A portable toilet's drop valve lies in a housing on the waste tank. This plate closes the housing's top and carries the valve's seals. Set z = 0 on the housing's top face, under the bowl's outlet, with y to the rear.

The face is 137 x 229 mm, centred at y = -42. A sliding blade passes 1 mm below it, in an open track 100 mm wide, so nothing may hang down. A closed-cell foam ring seals the joint: 117 x 222 mm outside, 5 mm wide, 3 mm thick, centred at y = -42.5, to be squeezed by about 1 mm. Ten 3.5 mm screws enter the housing at x = ±63, y = -144, -96, -46, 0 and 46.

Through the plate pass the main seal, 96 mm across at the centre, and a vent seal, 8 mm across at (38.5, -46). A cover over both spans y = ±62.5. It shares the six rear screws and needs four short ones at (±24, ±55), over the track. Room above ends at z = 16. Gas and waste below, 0 to 60 °C.

Flatness matters most, because the foam pushes back all round while the screws stand only along the two long sides. At the ends the plate spans 126 mm between them. It is moulded in ABS, which shrinks little and evenly, 3.5 mm thick. Five cross ribs, 10.5 mm high, stiffen it; they stand outside the cover's footprint and end at z = 14.

The foam lies in a groove 6 mm wide and 2 mm deep, so the plate can close face to face on the housing while the foam is squeezed by exactly 1 mm. That leaves 1.5 mm of plate over the groove.

The four short screws stand over the open track, where a through hole would leak. They go into bosses 5 mm high, whose pilot holes stop 1 mm above the underside. Apart from the groove the underside is plain, so the blade passes freely.

CAD program (FreeCAD, mm):

```python
"""Valve plate."""

from math import radians, tan

import FreeCAD as App
import Part
from FreeCAD import Vector

PLATE_W = 136
PLATE_T = 3.5
PLATE_RIBS = (-151, -137, -103, -65, 66)
RIB_H = 10.5
SEAL_D = 96
PLATE_SCREWS, COVER_SCREWS = [[(x, y) for x in (-63, 63) for y in rows] for rows in ((-96, -144), (-46, 0, 46))]
RING_SCREWS, RING_BOSS = [(x, y) for x in (-24, 24) for y in (-55, 55)], 5  # into the plate, where it bridges the track
VENT_AT = (38.5, -46)
VENT_D = 8
GROOVE_W = 117
GROOVE_L = 222
GROOVE_Y = -42.5
GROOVE = (6, 2)
SHEET = 2.5
PILOT_D = 2.8
CLEAR_D = 4
BOSS_D = 8
ROOT = 0.8


def lean(height, draft):
    return abs(height) * tan(radians(draft))


def rounded(width, length, radius, center):
    x, y = width / 2, length / 2
    cx, cy = x - radius, y - radius
    up = Vector(0, 0, 1)

    def line(x0, y0, x1, y1):
        return Part.makeLine(center + Vector(x0, y0, 0), center + Vector(x1, y1, 0))

    def corner(px, py, start):
        return Part.makeCircle(radius, center + Vector(px, py, 0), up, start, start + 90)

    return Part.Wire([
        line(x, -cy, x, cy),
        corner(cx, cy, 0),
        line(cx, y, -cx, y),
        corner(-cx, cy, 90),
        line(-x, cy, -x, -cy),
        corner(-cx, -cy, 180),
        line(-cx, -y, cx, -y),
        corner(cx, -cy, 270),
    ])


def pad(width, length, radius, z0, z1, at=(0, 0), draft=1):
    """A round-cornered block of that size at z0; it narrows toward z1."""
    less = lean(z1 - z0, draft)
    bottom = rounded(width, length, radius, Vector(*at, z0))
    top = rounded(width - 2 * less, length - 2 * less, radius - less, Vector(*at, z1))
    return Part.makeLoft([bottom, top], True, True)


def gasket_ring(width, thickness):
    center = Vector(0, GROOVE_Y, 0)
    height = Vector(0, 0, thickness)
    inside = Part.Face(rounded(GROOVE_W - 2 * width, GROOVE_L - 2 * width, 10 - width, center)).extrude(height)
    return Part.Face(rounded(GROOVE_W, GROOVE_L, 10, center)).extrude(height).cut(inside)


plate = pad(PLATE_W, GROOVE_L + 2 * SHEET, 9, 0, PLATE_T, (0, GROOVE_Y))
for y in PLATE_RIBS:
    plate = plate.fuse(pad(PLATE_W - 9, 2, 0.9, PLATE_T - 1, PLATE_T + RIB_H, (0, y), 0.6))
plate = plate.removeSplitter()

# the roots of the ribs, inside the outline of the plate
root_box = App.BoundBox(
    -PLATE_W / 2 + 4, min(PLATE_RIBS) - 2, PLATE_T - 0.1,
    PLATE_W / 2 - 4, max(PLATE_RIBS) + 2, PLATE_T + 0.1,
)
plate = plate.makeFillet(ROOT, [edge for edge in plate.Edges if root_box.isInside(edge.BoundBox)])

bosses = [
    Part.makeCone(BOSS_D / 2, BOSS_D / 2 - lean(RING_BOSS, 1), RING_BOSS, Vector(x, y, PLATE_T))
    for x, y in RING_SCREWS
]

pilot_depth = PLATE_T + RING_BOSS - 1
pilots = [
    Part.makeCone(PILOT_D / 2 - lean(pilot_depth, 0.6), PILOT_D / 2, pilot_depth, Vector(x, y, 1))
    for x, y in RING_SCREWS
]

holes = [
    Part.makeCylinder(SEAL_D / 2, PLATE_T),
    Part.makeCylinder(VENT_D / 2, PLATE_T, Vector(*VENT_AT, 0)),
]
holes += [Part.makeCylinder(CLEAR_D / 2, PLATE_T, Vector(x, y, 0)) for x, y in PLATE_SCREWS + COVER_SCREWS]

result = plate.multiFuse(bosses).cut([gasket_ring(*GROOVE)] + pilots + holes).removeSplitter()
Part.show(result)
```
